A bookshelf folds flat by swinging its three shelves up. Design the shelf. Datum: pivot axis, middle of the length.

- Posts 664 mm apart, with 1.5 mm bush flanges on their faces. Pins, 6 x 35 and half knurled, reach 13 mm into them.
- Lowered, it rests on two ledges, 9 below the axis and 239 in front. Each has an upturned lip, 6 wide and 8 high, its outer face 317.5 from the middle. A lip may start 4.7 further out and must be drawn in.
- Raised upright, it leans on a rail 10 behind the axis. The ledges, 18 wide, then come in from the front at 101.4 each side of the middle, reaching 3 behind the axis and up to 1 below it.
- Front limit: 261 from the axis.
- 15 kg of books, evenly spread; sag under 3 mm; A4 depth (210).
- Dry winters, damp summers. 60,000 a year.

The ledges lie 9 mm below the axis and the rail 10 mm behind it, so an 18 mm board centred on the pins fits both. In ash, 258 mm deep, it sags about 0.4 mm under 15 kg. The panel is glued up from strips with the grain lengthwise, then routed, bored in its ends and painted.

It is 660 mm long, which leaves 0.5 mm of float at each flange. The pins are pressed into 5.9 mm seats, 20 mm deep.

Each lip enters a groove 9 mm deep. A 45 degree ramp at its mouth catches a lip up to 6 mm out; above the ramp, an upright wall holds it with 1 mm of play. The groove is 11 mm long for a 6 mm lip, because the board swells across its width.

Two pockets under the back edge, 28 x 10 mm and 12.2 mm deep, take the ledges of the folded sides. They leave 5.8 mm of wood above. The nose is rounded to R12 on top.

The part in FreeCAD (millimetres):

```python
"""Shelf. Grain along y; origin on the pivot axis."""

import math

import FreeCAD as App
import Part
from FreeCAD import Vector

WIDTH = 700
DEPTH = 290
THICK = 18  # all timber
STILE_W = 40
EASE = 1.5
CROWN_R = 12
INSIDE = WIDTH / 2 - THICK
SEAM = 0.4  # between hinge stile and rear stile: room for paint and swelling
REAR_X = DEPTH - STILE_W
SHELF_W, SHELF_GAP = 258, 2
NOSE_DROP = 11.5  # the nose is an arc of radius CROWN_R, centred so far under the top: one cutter pass
SHELF_L = 2 * (INSIDE - SHELF_GAP)
PIVOT_X = 261
SHELF_BACK = THICK / 2  # edges, from the pivot
SHELF_FRONT = SHELF_BACK - SHELF_W
PIN_SEAT_D, PIN_SEAT_DEPTH = 5.9, 20  # tight in the shelf, and captive between two blind holes
CLIP_X = 22
CLIP_T = 2.5
CLIP_REACH = 18
HOUSING_DEPTH = 1
CLIP_Y = INSIDE + HOUSING_DEPTH
LIP_PLAY = 1
GROOVE_L, GROOVE_W, GROOVE_DEPTH, GROOVE_R = 11, 8, 9, 3  # takes the lip and lets the board swell
GROOVE_LEAD = 5  # ramp at 45 degrees that draws a side in from its outer stop
GROOVE_X = CLIP_X - PIVOT_X
GROOVE_Y = CLIP_Y - CLIP_REACH + CLIP_T + LIP_PLAY - GROOVE_W / 2
KNUCKLE_D = 5.6
HINGE_X, HINGE_Y = REAR_X - SEAM / 2, INSIDE - KNUCKLE_D / 2
RECESS_L, RECESS_W, RECESS_DEPTH, RECESS_R = 28, 10, 12.2, 3
RECESS_Y = HINGE_Y - (HINGE_X - CLIP_X)

X, Y, Z = Vector(1, 0, 0), Vector(0, 1, 0), Vector(0, 0, 1)


def fillet_along(solid, axis, radius):
    """The solid with its straight edges along an axis rounded."""
    edges = [e for e in solid.Edges if abs(e.tangentAt(e.FirstParameter).dot(axis)) > 0.999]
    return solid.makeFillet(radius, edges)


def groove_section(depth, lead):
    """The groove's outline at a depth, longer by the lead towards the shelf's end."""
    x_front = GROOVE_X - GROOVE_L / 2 + GROOVE_R
    x_back = GROOVE_X + GROOVE_L / 2 - GROOVE_R
    y_in = GROOVE_Y - GROOVE_W / 2 + GROOVE_R
    y_out = GROOVE_Y + GROOVE_W / 2 + lead - GROOVE_R
    z = depth - THICK / 2
    centres = [(x_back, y_out), (x_front, y_out), (x_front, y_in), (x_back, y_in)]
    arcs = [
        Part.makeCircle(GROOVE_R, Vector(cx, cy, z), Z, 90 * i, 90 * (i + 1))
        for i, (cx, cy) in enumerate(centres)
    ]
    edges = []
    for arc, following in zip(arcs, arcs[1:] + arcs[:1]):
        start = arc.valueAt(arc.LastParameter)
        end = following.valueAt(following.FirstParameter)
        edges += [arc, Part.makeLine(start, end)]
    return Part.Wire(edges)


# A panel of edge-glued strips, drawn as one board
eased_long = fillet_along(
    Part.makeBox(SHELF_W, SHELF_L, THICK, Vector(SHELF_FRONT, -SHELF_L / 2, -THICK / 2)), Y, EASE
)
eased_ends = fillet_along(
    Part.makeBox(2 * SHELF_W, SHELF_L, THICK, Vector(-SHELF_W, -SHELF_L / 2, -THICK / 2)), X, EASE
)
nose_x, nose_z = SHELF_FRONT + CROWN_R, THICK / 2 - NOSE_DROP
nose_mid = CROWN_R * math.sqrt(0.5)
nose_start = Vector(SHELF_FRONT, -SHELF_L / 2, nose_z)
nose_end = Vector(nose_x, -SHELF_L / 2, nose_z + CROWN_R)
nose = Part.Arc(
    nose_start, Vector(nose_x - nose_mid, -SHELF_L / 2, nose_z + nose_mid), nose_end
).toShape()
outline = Part.makePolygon(
    [
        nose_end,
        Vector(SHELF_BACK + CROWN_R, -SHELF_L / 2, nose_z + CROWN_R),
        Vector(SHELF_BACK + CROWN_R, -SHELF_L / 2, -THICK),
        Vector(SHELF_FRONT, -SHELF_L / 2, -THICK),
        nose_start,
    ]
)
shelf = (
    Part.Face(Part.Wire([nose] + outline.Edges))
    .extrude(Vector(0, SHELF_L, 0))
    .common(eased_long)
    .common(eased_ends)
)

groove = Part.makeLoft(
    [
        groove_section(0, GROOVE_LEAD),
        groove_section(GROOVE_LEAD, 0),
        groove_section(GROOVE_DEPTH, 0),
    ],
    True,
    True,
)
recess = fillet_along(
    Part.makeBox(
        2 * RECESS_W,
        RECESS_L,
        RECESS_DEPTH,
        Vector(SHELF_BACK - RECESS_W, RECESS_Y - RECESS_L / 2, -THICK / 2),
    ),
    Z,
    RECESS_R,
)
pin_seat = Part.makeCylinder(PIN_SEAT_D / 2, PIN_SEAT_DEPTH, Vector(0, SHELF_L / 2, 0), -Y)
for pocket in (groove, recess, pin_seat):
    shelf = shelf.cut(pocket).cut(pocket.mirror(Vector(0, 0, 0), Y))

result = shelf.removeSplitter()
Part.show(result)
```
